After a breaker trips, its linkage no longer moves the handle. A torsion spring in each pole must return it to OFF. Positions are from the handle's pivot, in OFF; "right" is from the pole's middle.
- Arbor: 4.4 mm diameter, on the pivot.
- Moving seat: 1.6 mm peg on the handle, 5.2 mm below and 0.7 mm behind, 3 to 6 mm right. It swings 62° forward to ON.
- Fixed seat: 4.4 mm sleeve, 10 mm below and 0.8 mm in front.
- Room: 3 to 7.95 mm right. A rim round the coil, of 5.8 mm inner radius, stands up to 6.8 mm right, between coil and sleeve.
- The spring must still push in OFF. At ON it must stay well under 90 N·mm, with which the linkage holds itself (estimate).
- Hooked in by hand; 400,000 a year.

The torque has a floor in OFF and a ceiling in ON, with 62° between them, so the spring should be soft and well preloaded. It is coiled from 0.6 mm stainless 301 wire and, wound up in OFF, is 5.6 mm in mean diameter, with 5.7 turns.

Its rate is 190,000 × π × 0.6⁴/64 / (π × 5.6 × 5.7) = 12 N·mm/rad, or 0.21 N·mm per degree. A preload of 38° leaves up to 8 N·mm in OFF. At ON, 100° give 21 N·mm, under a quarter of the linkage's hold. The wire then bears 32 × 21 / (π × 0.6³) = 990 MPa.

The turns also do a second job. At 0.7 mm pitch they climb 4 mm, which lifts the last leg over the rim with almost 0.4 mm to spare, so the rim needs no notch.

Turning to ON tightens the coil, and about 0.2 mm a side remains round the arbor. The legs, 4.4 and 10.2 mm long, reach past peg and sleeve.

The part in CadQuery (millimetres):

```python
"""Handle spring, drawn as it sits in OFF, already wound up by its 38° of preload.

Made and free, it has 38° less turn from leg to leg: 5.58 turns, 5.7 mm in mean diameter.
The origin is on the handle's pivot, 3.5 mm right of the pole's middle. z points right; x points down and back, 50° from straight down.
"""

from math import acos, atan2, copysign, degrees
import cadquery as cq

RIVETS = [cq.Vector(-19.3, 57), cq.Vector(19.3, 57), cq.Vector(-36.9, -0.9), cq.Vector(36.9, -0.9), cq.Vector(17.8, 6.6)]
SLEEVE_R = 2.3
HANDLE_AT = cq.Vector(-9.3, 56.2)
HANDLE_PEG = cq.Vector(-5.2, -0.7)
PEG_R = 0.8


def bearing(v):
    return degrees(atan2(v.y, v.x))


def leg_angle(post, reach, way):
    """Where a spring's leg leaves its coil to bear on a post."""
    return bearing(post) - way * degrees(acos(reach / post.Length))


HANDLE_SPRING = (0.6, 2.8, leg_angle(HANDLE_PEG, 3.1 + PEG_R, -1),
                 leg_angle(RIVETS[0] - HANDLE_AT, 3 + SLEEVE_R, 1) + 5 * 360, (4.4, 10.2))


def helix_with_legs(wire, r, pitch, angle, legs):
    """A coil about z that starts on the x axis; a negative angle winds it left-handed."""
    way, rise = copysign(1, angle), pitch * abs(angle) / 360
    helix = cq.Wire.makeHelix(pitch, rise, r, lefthand=way < 0)
    coil = cq.Workplane("XZ").center(r, 0).circle(wire / 2).sweep(helix, isFrenet=True)
    first = cq.Workplane("XZ").center(r, 0).circle(wire / 2).extrude(way * legs[0])
    last = (
        cq.Workplane("XZ").center(r, 0).circle(wire / 2).extrude(-way * legs[1])
        .rotate((0, 0, 0), (0, 0, 1), angle)
        .translate((0, 0, rise))
    )
    return coil.union(first).union(last)


def torsion_spring(wire, r, start, end, legs):
    return helix_with_legs(wire, r, wire + 0.1, end - start, legs)


result = torsion_spring(*HANDLE_SPRING)
```
